A plate reader keeps well plates in a dark chamber at 37 °C, and this part closes the end through which the plate drawer passes. With x from the drawer's middle line and heights from the chamber floor, it fits under a roof 184 mm wide and 34 mm high inside, with 2 mm bend radii, passes a carrier 104 mm wide with its top at 9 mm and a plate 85.5 mm wide with its top at 17.9 mm, and holds two 8 mm guide rods at x = ±53 mm, height 19.5 mm, each entering 5 mm. Two M4 screws through the chamber's floor and two through its roof hold the frame at x = ±74 mm, 5 mm beyond its inner face, each entering 8 mm. A flap 146 mm wide shuts against its outer face up to 29 mm, the drawer's bushes strike its inner face with up to 41 N, and a sprung pusher's lug (x from -49.4 to -38.6 mm, top at 12.5 mm) must be stopped 4 mm beyond that inner face, on 800 frames a year.

A wide, low carrier with a narrower, taller plate on it calls for a stepped opening: 108 mm wide up to 10.5 mm, then 90 mm wide up to 26 mm. That leaves about 2 mm beside both. A plain opening 108 mm wide would cut into the rod seats, which begin 49 mm from the middle.

The frame is milled from 10 mm aluminium 6061-T6. The rod seats are 5.1 mm deep and stay closed behind, so the rods are held endways and no light passes. M4 threads in the top and bottom edges have 3 mm of metal on either side.

Above the step, a recess 4 mm deep in the inner face catches the pusher's lug, which overlaps the frame by 2 mm in height. The recess's floor is the stop.

The flap laps the opening's top edge by 3 mm. The upper corners have a 2.5 mm radius to clear the roof's bends, and black anodising absorbs stray light.

The part in FreeCAD (millimetres):

```python
"""Door frame."""

import FreeCAD as App
import Part
from FreeCAD import Vector

DOWN = Vector(0, 0, -1)
FORE = Vector(0, -1, 0)
AFT = Vector(0, 1, 0)
PITCH = {3: 0.5, 4: 0.7, 5: 0.8, 6: 1}

BEND_R = 2
CHAMBER_H = 34
HALF = 92
END_T = 10
WALL_SCREW_Y = 74
WALL_TAPS = [(4, 10, [Vector(-WALL_SCREW_Y, y, -END_T / 2), Vector(WALL_SCREW_Y, y, -END_T / 2)], along)
             for y, along in ((0, AFT), (CHAMBER_H, FORE))]
ROD_D, ROD_Y, ROD_Z, ROD_IN = 8, 53, 19.5, 5
MOUTH = ((54, 10.5), (45, 26))  # half widths and heights, for the carrier and for the plate
LEDGE_T = 2.5
CARRIER_GAP = 1
PUSHER_Y = 44
PUSHER_W = 11
PUSHER_LUG = (-90, -86, 9)
RELIEF = 4


def upright_edges(shape):
    return [e for e in shape.Edges if e.BoundBox.ZLength > 1]


def block(x0, x1, y0, y1, z0, z1, r=0):
    box = Part.makeBox(x1 - x0, y1 - y0, z1 - z0, Vector(x0, y0, z0))
    return box.makeFillet(r, upright_edges(box)) if r else box


def bore(shape, d, depth, points, along):
    return shape.cut([Part.makeCylinder(d / 2, depth, p, along) for p in points])


def tapped(shape, d, depth, points, along):
    shape = bore(shape, d, depth, points, along)
    return bore(shape, d - PITCH[d], depth + 3 * PITCH[d], points, along)


def end_plate():
    """Stands across the chamber with its inner face on z = 0; x across, y up."""
    plate = block(-HALF + 0.2, HALF - 0.2, 0, CHAMBER_H, -END_T, 0)
    top = [e for e in upright_edges(plate) if e.CenterOfMass.y > CHAMBER_H - 0.01]
    plate = plate.makeFillet(BEND_R + 0.5, top)
    plate = bore(plate, ROD_D, ROD_IN + 0.1, [Vector(-ROD_Y, ROD_Z, 0), Vector(ROD_Y, ROD_Z, 0)], DOWN)
    for taps in WALL_TAPS:
        plate = tapped(plate, *taps)
    return plate


frame = end_plate()
for half, height in MOUTH:
    frame = frame.cut(block(-half, half, -height, height, -END_T, 0, r=3.5))
frame = frame.cut(block(-PUSHER_Y - PUSHER_W / 2 - 2, 4 - MOUTH[1][0],
                        6, PUSHER_LUG[2] + LEDGE_T + CARRIER_GAP + 1,
                        -RELIEF, 0, r=2.5))  # its floor stops the pusher

result = frame
Part.show(result)
```
